An instrument head on a surgical robot hangs from this spindle and turns with it. Heights are from the head plate's upper face. The plate has a 7 mm centre hole and four M2 screws from below on an 11.5 mm circle. The bearing pair starts 5 mm up: 15 mm bore, 10 mm long, inner rings 17.9 mm across at the face. A 3 mm thick locknut, M15 × 0.5, must clamp it from above. The motor's 5 mm shaft points down and ends 19 mm up, with a flat over its last 8 mm; a key can reach a set screw only at 23 mm up. The motor's face is at 31 mm, but the heads of its four M2 screws, 3.8 mm across on a 15 mm circle, hang down to 26 mm. Drive torque peaks at 0.9 N m, and 2 N at the instrument's tip, 281 mm below, bends the spindle. The room is dry. We build four a year.

The set screw and the shallow 0.5 mm thread both hold better in a harder metal than aluminium, and 303 stainless turns cleanly to bearing size.

Above the collar nothing is wider than the bearing seat, so bearings and nut go on from one end. A 17.8 mm collar, 5 mm high, carries the bearings; it stays just inside the 17.9 mm inner ring and so touches nothing that stands still. Then come the 15 mm seat, a 1 mm wide thread relief that lies inside the upper bearing, and the thread.

Above the nut the spindle drops to 12 mm and ends 25.5 mm up, 0.5 mm below the motor's screw heads. It grips 6.5 mm of the motor shaft in a 5 mm bore, with an M3 set screw on the flat at 23 mm.

At the bottom a 7 mm pilot, 2 mm long, centres the plate. Bending is slight: 2 N × 281 mm is 0.56 N m, about 2 MPa at the relief.

CAD program (CadQuery, mm):

```python
"""Spindle. Its origin is in the face that the head plate is screwed to."""

import math
import cadquery as cq

DRILL_POINT = 140
PLAY = 0.04  # off the diameter of every pilot

ACTUATOR_SHAFT = 5
HOUSING_V = 236
SPINDLE_RELIEF = (13.5, 14.5)
SPINDLE_D, SPINDLE_TOP, SPINDLE_PILOT, SPINDLE_SCREW_V, SPINDLE_NUT_L = 17.8, 256.5, 7, 254, 3
SPINDLE_HOLES = (11.5, 4, 45)  # pitch circle, count, first angle
PLATE_T = 4
TOP_V = 227

base = TOP_V + PLATE_T
d, width = 15, 5  # bearing 71802
shoulder, top = HOUSING_V - base, SPINDLE_TOP - base
nose = shoulder + 2 * width + SPINDLE_NUT_L + 0.5

bore_r, pilot_r, flange_r = ACTUATOR_SHAFT / 2, (SPINDLE_PILOT - PLAY) / 2, SPINDLE_D / 2
body = (
    cq.Workplane("XZ")
    .polyline([
        (bore_r, -2), (pilot_r - 0.3, -2), (pilot_r, -1.7), (pilot_r, 0),
        (flange_r - 0.3, 0), (flange_r, 0.3), (flange_r, shoulder), (d / 2, shoulder),
        (d / 2, SPINDLE_RELIEF[0]), (d / 2 - 0.5, SPINDLE_RELIEF[0]),
        (d / 2 - 0.5, SPINDLE_RELIEF[1]), (d / 2, SPINDLE_RELIEF[1]),  # M15 x 0.5 above the relief
        (d / 2, nose - 0.4), (d / 2 - 0.4, nose), (6, nose),
        (6, top - 0.3), (5.7, top), (bore_r + 0.3, top), (bore_r, top - 0.3),
    ])
    .close()
    .revolve(360, (0, 0), (0, 1))
)

# M2 threads for the head plate, with the drilled core below them
m, pitch, depth = 2, 0.4, 4.6
core, drilled = m - pitch, depth + 3 * pitch
tip = drilled + core / 2 / math.tan(math.radians(DRILL_POINT / 2))
tapped = (
    cq.Workplane("XZ")
    .polyline([(0, 0), (m / 2, 0), (m / 2, depth), (core / 2, depth), (core / 2, drilled), (0, tip)])
    .close()
    .revolve(360, (0, 0), (0, 1))
    .val()
)
pitch_circle, count, start = SPINDLE_HOLES
body = body.cut(
    cq.Workplane("XY")
    .polarArray(pitch_circle / 2, start, 360, count)
    .eachpoint(lambda loc: tapped.moved(loc))
)

# M3 set screw through one wall, onto the actuator's shaft
screw = cq.Workplane("YZ", origin=(6, 0, SPINDLE_SCREW_V - base)).circle(3 / 2).extrude(-4.5)

result = body.cut(screw)
```
